A cam-driven lever knocks nails out of the dies, 763 a minute. Measure from its pivot, "out" being toward the wire.

- Pivot: 12 mm shoulder, 30 long.
- Roller: 35 mm, inner ring 19 wide, 85 back, level with the pivot. Its 15 mm pin clamps a fork 29.8 wide. The cam lifts it 11.
- Spring: 22 mm, pushing up 50 out, its top 11.5 below the pivot at rest. At full lift it gives 40 N m to keep the roller on the cam.
- Striking finger: a 6 mm plate on an upright face 182 out, M5 screws at ±8 across, 14.5 up. It strikes with 50 N.
- Oil: one M8 × 1 union from above, for pivot and roller.
- Keep clear, at full lift too: the die cap, 21.5 below the pivot from 110 out; and a screw head 118 out, 13.5 below, starting 7.5 beside the mid-plane.

120 a year.

Weight decides the shape: the spring must make the whole lever follow the cam at 763 strokes a minute. That is estimated to take 26 of its 40 N m, still to be tested. So from 66 to 164 mm out the arm is only an 8 mm web. The web also passes the screw head with 3.5 mm to spare, which the full 29.8 mm width would hit.

I mill and drill the lever from a block of C45 on five sides: one flank, top, bottom and both ends. The arm slopes upward, and at full lift clears the die cap by about 4 mm. The arm's end moves 11 × 182 / 85 = 23.6 mm.

The fork's slot is 19.2 mm wide, so the roller's pin can draw its cheeks onto the ring. A 23 mm pocket, 2.5 deep, keeps the spring in place. The arm ends in a full-width block, which has room for M5 threads 12 mm deep.

One 5 mm drilling runs from the fork to the pivot. The oil port feeds it from above, so a single line serves both.

The model, in OpenSCAD:

```openscad
// Ejector lever, drawn at rest. The origin lies on the wire's axis, in the lever's mid-plane:
// x runs across the lever, y out toward the wire, z up. The pivot is at y = -180, z = 53.5.

$fn = 96;
eps = 0.01;

END_PLAY = 0.2;
PITCH = 0.8;  // M5
SIDE_Y = 265;
LEVER_W = 29.8;
// track roller NUTR 15
CAM_ROLLER_D = 35;
CAM_ROLLER_W = 19;
ROLLER_PIN_D = 15;
EJECT_BASE = 36;
EJECT_PIVOT_Y = -180;
EJECT_SPRING_Y = -130;
EJECT_SEAT = 42;
FINGER_Y = 2;
FINGER_SCREWS = [[-8, 68], [8, 68]];
EJECTOR_OIL_Y = -212;
SIDES = [-1, 1];  // the two sides of the arm's web

EJECT_Z = EJECT_BASE + CAM_ROLLER_D / 2;

module rounded(size, r) {
    offset(r) offset(delta = -r) square(size, center = true);
}

// Across the whole lever, at [y, z]
module cross_bore(d, place) {
    translate([0, place[0], place[1]])
        rotate([0, 90, 0])
            cylinder(d = d, h = 2 * LEVER_W, center = true);
}

// Along the lever, from y0 up to y1, at [x, z]
module long_bore(d, y0, y1, place) {
    translate([place[0], y0, place[1]])
        rotate([-90, 0, 0])
            cylinder(d = d, h = y1 - y0);
}

// Blind M5 thread from the face at y; the core hole goes three pitches further.
module tapped(d, y, depth, place) {
    long_bore(d, y - depth, y + eps, place);
    long_bore(d - PITCH, y - depth - 3 * PITCH, y, place);
}

// M8 x 1, with its drilling.
module oil_port(top, bottom, place) {
    translate([place[0], place[1], top]) {
        translate([0, 0, -8]) cylinder(d = 8, h = 8 + eps);
        translate([0, 0, -11]) cylinder(d = 7, h = 11);
        translate([0, 0, bottom - top]) cylinder(d = 4, h = top - bottom);
    }
}

module roller_fork(place) {
    translate([0, place[0], place[1] - CAM_ROLLER_D])
        linear_extrude(2 * CAM_ROLLER_D)
            rounded([CAM_ROLLER_W + END_PLAY, CAM_ROLLER_D + 14], 6);
    cross_bore(ROLLER_PIN_D, place);
}

module lever_profile() {
    polygon([
        [-SIDE_Y, EJECT_Z - 14], [-115, EJECT_Z - 14],
        [-24, 61], [FINGER_Y, 61],
        [FINGER_Y, 75], [-24, 75],
        [-115, EJECT_Z + 14], [-SIDE_Y, EJECT_Z + 14]
    ]);
    translate(roller) circle(d = 28);
}

roller = [-SIDE_Y, EJECT_Z];

difference() {
    rotate([90, 0, 90])
        linear_extrude(LEVER_W, center = true)
            lever_profile();

    roller_fork(roller);

    // the arm is kept light
    for (s = SIDES)
        translate([s * 17, -65, 0])
            linear_extrude(80)
                rounded([26, 98], 7);

    cross_bore(12, [EJECT_PIVOT_Y, EJECT_Z]);

    translate([0, EJECT_SPRING_Y, 0])
        cylinder(d = 23, h = EJECT_SEAT);

    // leads the oil to the pivot, and onto the roller and its cam
    long_bore(5, -SIDE_Y, EJECT_PIVOT_Y, [0, EJECT_Z]);
    oil_port(EJECT_Z + 14, EJECT_Z, [0, EJECTOR_OIL_Y]);

    for (place = FINGER_SCREWS)
        tapped(5, FINGER_Y, 12, place);
}
```
